- A tyre for the driven wheels of a small classroom robot, on tables and smooth floors.
- It goes on a hard plastic rim, 62 mm across and 13 mm wide. In the rim's middle is a groove 1.4 mm deep, 2.2 mm wide at its floor and 2.6 mm at its mouth. On each side of it is another, as deep, 2.3 mm wide at its floor and 2.7 mm at its mouth; between and beside the grooves stand four lands, 1.2 to 1.3 mm wide, that bear the tyre.
- The wheel's axis must run 40.8 mm over the floor.
- Sideways, the nearest fixed part is 12 mm from the wheel's middle plane.
- Each tyre carries at most 3.6 N, half the robot's weight, and drives with up to 2.9 N before it slips. It must not creep along or across the rim.
- Fitted by hand, without glue.
- Yearly need: 100,000.

Grip is wanted from little weight, so the tyre is natural rubber, pressed and cured in a two-plate mould that parts round the crown.

The axis height fixes the diameter at 81.6 mm. The bore is 61.2 mm, so it is stretched by 0.8 mm, or 1.3 percent, and clamps the rim. A rib round the middle of the bore, 1.8 mm wide at its crest, lies in the rim's groove and stops the tyre from walking sideways. Both features let go when the tyre is pulled off by hand.

The body is solid, 8.7 mm thick under the crown, and needs no air. It is 13.6 mm wide; the shoulder blocks bring the tyre to 15 mm, 1 mm over the rim on each side.

The tread has 24 blocks along the middle and 24 on the shoulders, set half a step apart, so that some edge is always near the floor. The middle blocks stand 1.5 mm above the body and carry the robot on a flat floor.

The model, in build123d:

```python
"""Tyre."""

from build123d import *

TYRE_D, TYRE_W, TREAD_BLOCKS, TYRE_STRETCH = 81.6, 15, 24, 0.8  # its bore is that much under the rim
RIM_D = 62
RIM_GROOVE = 1.4


def turned(profile, mirrored=False, arc=360):
    """A body round Z from (r, z) corners; mirrored: the corners are those of the upper half."""
    corners = profile + [(r, -z) for r, z in reversed(profile) if z] if mirrored else profile
    with BuildPart() as body:
        with BuildSketch(Plane.XZ):
            Polygon(*corners, align=None)
        revolve(axis=Axis.Z, revolution_arc=arc)
    return body.part


r, seat, half = TYRE_D / 2, (RIM_D - TYRE_STRETCH) / 2, TYRE_W / 2
step = 360 / TREAD_BLOCKS
with BuildPart() as tyre:
    with BuildSketch(Plane.XZ):
        with BuildLine():
            rib = RIM_D / 2 - RIM_GROOVE + 0.2  # lies in the rim's middle groove
            Polyline((r - 7, half - 0.7), (seat, half - 1), (seat, 1.1), (rib, 0.9), (rib, -0.9), (seat, -1.1), (seat, 1 - half),
                (r - 7, 0.7 - half))
            ThreePointArc((r - 7, 0.7 - half), (r - 1.5, 0), (r - 7, half - 0.7))
        make_face()
    revolve(axis=Axis.Z)
    with PolarLocations(0, TREAD_BLOCKS):
        add(turned([(r, 0), (r - 0.3, 2.6), (r - 3, 2.9), (r - 3, 0)], mirrored=True, arc=0.7 * step))
    with PolarLocations(0, TREAD_BLOCKS, step / 2):
        add(turned([(r - 1.3, 0), (r - 1.5, 3.8), (r - 3.2, 6.3), (r - 5.2, half), (r - 6.6, half), (r - 6.9, 0)], mirrored=True,
            arc=0.62 * step))

result = tyre.part
```
